- The conductor of a four-pole induction rotor: bars through a laminated core, joined at both ends.
- Core: 51.4 mm across, 50 mm long, with 18 closed slots of 37 mm² between radii 13.7 and 25.4 mm, skewed by 15° over the length.
- Shaft: a 19 mm collar stands against the core's front face. The rear bearing starts 15 mm behind the core.
- The finished rotor is pushed through a stator bore of 52 mm; winding heads begin at radius 27 mm.
- Duty: 0.89 N m continuous at about 1300 r/min, either way. Low resistance keeps speed up and heat down.
- 6,000 a year.

Closed, skewed slots rule out loose bars, so the cage is die-cast straight into the core, which stands in the die as an insert. The metal is A380. It conducts less than pure aluminium, and the section has to make up for part of that.

The slots fix the bars at 37 mm². The rings are free, and they carry more current than a bar: 1 / (2 sin 20°) = 1.46 times as much with 18 bars and four poles. At 7 mm long, between radii 10 and 25.5 mm, each has 104 mm², so its current density is about half the bars'.

Radius 25.5 mm lets the rings pass the stator bore with 0.5 mm to spare; radius 10 mm clears the collar by 0.5 mm. Sides drafted by 5° release them from the die; their outer edges are rounded by 1 mm.

CAD program (CadQuery, mm):

```python
"""Cage."""

from math import cos, pi, radians, sin, tan
import cadquery as cq

CORE_L = 50
BARS, BAR_IN, BAR_OUT, ROTOR_TOOTH_W, SKEW = 18, 14.5, 23.1, 3.4, 15
END_RING_IN, END_RING_OUT, END_RING_L = 10, 25.5, 7


def lean(height, angle):
    return height * tan(radians(angle))


def skewed_bar():
    """A pear-shaped bar between teeth of even width."""
    half = pi / BARS
    low, high = [centre * sin(half) - ROTOR_TOOTH_W / 2 for centre in (BAR_IN, BAR_OUT)]
    foot, head = [(centre - r * sin(half), r * cos(half)) for centre, r in ((BAR_IN, low), (BAR_OUT, high))]
    return (
        cq.Workplane("XY")
        .moveTo(*foot)
        .lineTo(*head)
        .threePointArc((BAR_OUT + high, 0), (head[0], -head[1]))
        .lineTo(foot[0], -foot[1])
        .threePointArc((BAR_IN - low, 0), foot)
        .close()
        .twistExtrude(CORE_L, SKEW)
    )


def cage_ring():
    draft = lean(END_RING_L, 5)
    return (
        cq.Workplane("XZ")
        .polyline([
            (END_RING_IN, 0),
            (END_RING_OUT, 0),
            (END_RING_OUT - draft, -END_RING_L),
            (END_RING_IN + draft, -END_RING_L),
        ])
        .close()
        .revolve(360, (0, 0), (0, 1))
        .faces("<Z")
        .edges()
        .fillet(1)
    )


# Die-cast in A380, not in pure aluminium: 1290 r/min at the full 0.89 N m, which is 120 W
ring = cage_ring()
bar = skewed_bar().val()
bars = cq.Workplane("XY").polarArray(0, 0, 360, BARS).eachpoint(lambda loc: bar.moved(loc))

result = ring.union(bars).union(ring.mirror("XY", (0, 0, CORE_L / 2)))
```
